A two-legged walking toy needs 200,000 of these a year, one at each end of its drive shaft, to carry a leg on a pin 6.4 mm off the axis. All distances are from the toy's middle plane. The shaft's end runs from 9 to 13.4 mm, tapering from 5.68 mm across to 5.6, with one flat 2 mm from the axis on the side where the pin must stand, and takes a 2 mm screw. The case offers a greased 8.9 mm sleeve from 8.8 mm outward, then a 24.7 mm recess with its floor at 12.6 mm. The ABS leg has a bore from 17 to 26 mm that narrows from 5.57 mm across to 5.35, and is kept on by a 2.3 mm screw with a 6.4 mm flange, which must not clamp it. The drive can stall with 0.14 N m on this shaft, and a child may push 20 N sideways at the foot, 48 mm below the pin.

The sideways push rules: 20 N at 48 mm is 0.96 N m on the pin. I mould disc, hub and pin as one piece of acetal, which slides well on ABS. The pin is 5.2 mm at its end and 5.4 at its root, where it sees about 60 MPa, close to the limit.

An 8.8 mm hub runs in the case's sleeve. The 24.2 mm disc lies 0.3 mm off the recess floor and leans on it when the leg is wrenched. A D-shaped socket, 0.08 mm tight, lets the disc on one way only. The pin ends at 26.2 mm, 0.2 beyond the leg's bore, so the flanged screw tightens on the pin and leaves the leg free. A collar at 16.8 mm keeps the leg off the disc's face.

The back is cored out to an even wall, but a 10 mm arm stays solid from hub to pin. The rim has only 0.25 mm of clearance, and the pin's end must seat the screw's flange, so the gate sits on the outer face beside the collar, between two ribs. The face is sunk 0.4 mm there and lies 1.7 mm from the leg, so a stub touches nothing.

CAD program (build123d, mm):

```python
"""Crank disc. Its back lies just off the case, and bears on it when a leg is wrenched sideways."""

import math
from build123d import *

WALL = 1.2
DRAFT = 1.2
CORE_DRAFT = 0.7  # on bosses, bores and ribs
PLAY = 0.2  # across a running or slip fit between two mouldings
CLEAR_D = 2.2
PIVOT_PILOT_D = 1.85
FLANGE_D = 6.4
LEG_X = 24  # seam of each leg from the middle
THROW = 6.4  # crank pin from the crank axis
HUB_D, HUB_END = 8.8, 9  # acetal hubs and journals in greased bores, at 50 rpm and 0.1 MPa
SHAFT_END, SHAFT_D, SHAFT_FLAT, SHAFT_TAPER, SHAFT_GRIP = 13.4, 5.6, 2, 0.55, 0.08  # one flat on each end, so that a hub fits one way only
DISC_D, DISC_BACK, DISC_FACE, DISC_RIBS, DISC_SEAT = 24.2, 12.9, 15.7, 12, 14.7
DISC_POCKET, DISC_ARM_W = (11, 21.4, 14), 10  # in its back: from and to across, floor; an arm stays solid from hub to pin
PIN_D = 5.2
PIN_END = 26.2
LEG_INNER_H = 7
PIVOT_RIM_D = 7.4
CUT = Mode.SUBTRACT
THROUGH = 40


def slope(degrees):
    return math.tan(math.radians(degrees))


def box(x0, x1, y0, y1):
    return [(x0, y0), (x1, y0), (x1, y1), (x0, y1)]


def outline(corners, inset=0.0, z=0.0):
    """The closed wire through the corners, moved in by inset."""
    spots = [Vector(c[0], c[1], z) for c in corners]
    count = len(spots)
    hand = math.copysign(1, sum(spots[k - 1].cross(spots[k]).Z for k in range(count)))
    bends = []
    for k, corner in enumerate(corners):
        come, go = (spots[k] - spots[k - 1]).normalized(), (spots[(k + 1) % count] - spots[k]).normalized()
        turn = math.atan2(come.cross(go).Z, come.dot(go))
        inward = Vector(0, 0, hand).cross(come + go).normalized()
        tip = spots[k] + inward * (inset / math.cos(turn / 2))
        if len(corner) == 2:
            bends.append([tip])
            continue
        convex = math.copysign(1, turn * hand)
        radius = max(corner[2] - convex * inset, 0.2)
        reach = radius * abs(math.tan(turn / 2))
        bends.append([tip - come * reach, tip + inward * (convex * radius * (1 / math.cos(turn / 2) - 1)), tip + go * reach])
    edges = []
    for k, bend in enumerate(bends):
        edges += [Edge.make_three_point_arc(*bend)] if len(bend) == 3 else []
        edges.append(Edge.make_line(bend[-1], bends[(k + 1) % count][0]))
    return Wire(edges)


def ruled_loft(wires):
    """Straight from wire to wire, with true planes wherever a side is flat."""
    faces = []
    for face in Solid.make_loft(wires, ruled=True).faces():
        corners = [Vector(v) for v in face.vertices()]
        if face.geom_type == GeomType.BSPLINE and len(corners) == 4:
            corners = [face.position_at(*uv) for uv in ((0, 0), (1, 0), (1, 1), (0, 1))]
            normal = (corners[2] - corners[0]).cross(corners[3] - corners[1]).normalized()
            if all(abs((face.position_at(*uv) - corners[0]).dot(normal)) < 1e-8 for uv in ((1, 0), (0.5, 0), (0.5, 1), (0, 0.5), (1, 0.5))):
                face = Face(Wire.make_polygon(corners))
        faces.append(face)
    return Solid(Shell(faces)).fix()


def pad(corners, top, edge=0.0, inset=0.0, base=0.0, draft=DRAFT):
    """A drafted prism that narrows from base to top (either may be the higher), with a bevel of edge round its top."""
    way, high = math.copysign(1, top - base), abs(top - base)
    lean = (high - edge) * slope(draft)
    levels = [(inset, base), (inset + lean, top - way * edge)] + ([(inset + lean + edge, top)] if edge else [])
    return ruled_loft([outline(corners, *level) for level in levels])


def block(x0, x1, y0, y1, top, edge=0.0, **how):
    return pad(box(x0, x1, y0, y1), top, edge, **how)


def sunk(corners, floor, grow=0.0):
    """A prism that widens upward from floor: a recess in the outside, or a rib that hangs in the inside."""
    return pad(corners, floor + THROUGH, inset=-grow, base=floor, draft=-CORE_DRAFT)


def turned(profile, at=(0, 0)):
    """The profile (radius, z), revolved about an upright axis."""
    return Solid.revolve(Face(Wire.make_polygon([(at[0] + r, at[1], z) for r, z in profile])), 360, Axis((*at, 0), (0, 0, 1)))


def post(at, d, top, edge=0.0, base=0.0, draft=DRAFT):
    """A round pad."""
    way = math.copysign(1, top - base)
    r = d / 2 - (abs(top - base) - edge) * slope(draft)
    return turned([(0, base), (d / 2, base), (r, top - way * edge), *([(r - edge, top)] if edge else []), (0, top)], at)


def tower(at, d, floor=0.0):
    """A round that widens upward from floor: a boss that hangs in the inside, or a pocket in the outside."""
    return post(at, d, floor + THROUGH, base=floor, draft=-CORE_DRAFT)


def bore(at, d, z0, z1):
    return post(at, d, z1, base=z0, draft=0)


def spot(at, degrees=0.0):
    return Location((*at, 0), (0, 0, degrees))


def shaft_end(less=0.0, edge=0.3):
    """The tapered end of a crank gear's shaft, or its socket in a hub; its flat looks toward +x."""
    grow = (SHAFT_END - HUB_END) * slope(SHAFT_TAPER) - less / 2
    return post((0, 0), SHAFT_D + 2 * grow, SHAFT_END, edge, HUB_END, SHAFT_TAPER) & block(-SHAFT_D, SHAFT_FLAT + grow, -SHAFT_D, SHAFT_D, SHAFT_END, base=HUB_END, draft=SHAFT_TAPER)


def crank_pin(x, d, base, end):
    """It tapers like its hole in the leg."""
    return post((x, 0), d + 2 * (end - base) * slope(CORE_DRAFT), end, 0.3, base, CORE_DRAFT)


def pivot_pilot(x, end, floor):
    """The pivot screw tightens on the pin's end, so that the screw stays fast and the leg free."""
    return post((x, 0), PIVOT_PILOT_D + 0.06, floor, base=end, draft=CORE_DRAFT)


def hub():
    return post((0, 0), HUB_D, HUB_END, 0.3, DISC_BACK, CORE_DRAFT)


inner, outer, floor = DISC_POCKET
r = FLANGE_D / 2
with BuildPart() as pocket:
    add(post((0, 0), outer, floor, base=DISC_BACK))
    add([tower((0, 0), inner, DISC_BACK), sunk(box(0, DISC_D, -DISC_ARM_W / 2, DISC_ARM_W / 2), DISC_BACK)], mode=CUT)
    add([spot((0, 0), turn) * sunk(box(0, DISC_D, -WALL / 2, WALL / 2), DISC_BACK) for turn in (90, 180, 270)], mode=CUT)
with BuildPart() as disc:
    add([post((0, 0), DISC_D, DISC_FACE, 0.3, DISC_BACK), hub()])
    add([pocket.part, post((0, 0), DISC_D - 4.4, DISC_FACE - 0.4, base=DISC_FACE)], mode=CUT)
    add([spot((0, 0), 360 * (k + 0.5) / DISC_RIBS) * pad([(3, -0.45), (10.2, -0.8), (10.2, 0.8), (3, 0.45)], DISC_FACE, base=DISC_FACE - 0.5, draft=20) for k in range(DISC_RIBS)])
    add([post((THROW, 0), PIVOT_RIM_D, LEG_X - LEG_INNER_H - PLAY, base=DISC_FACE - 0.5), crank_pin(THROW, PIN_D, DISC_FACE, PIN_END)])  # the leg runs against the collar
    add(turned([(0, DISC_SEAT), (r + 0.05, DISC_SEAT), (r + 0.3, DISC_SEAT + 0.3), (r + 0.34, LEG_X - LEG_INNER_H), (0, LEG_X - LEG_INNER_H)]), mode=CUT)
    add([bore((0, 0), CLEAR_D, HUB_END, DISC_FACE), shaft_end(SHAFT_GRIP, 0), pivot_pilot(THROW, PIN_END, DISC_FACE)], mode=CUT)

result = disc.part
```
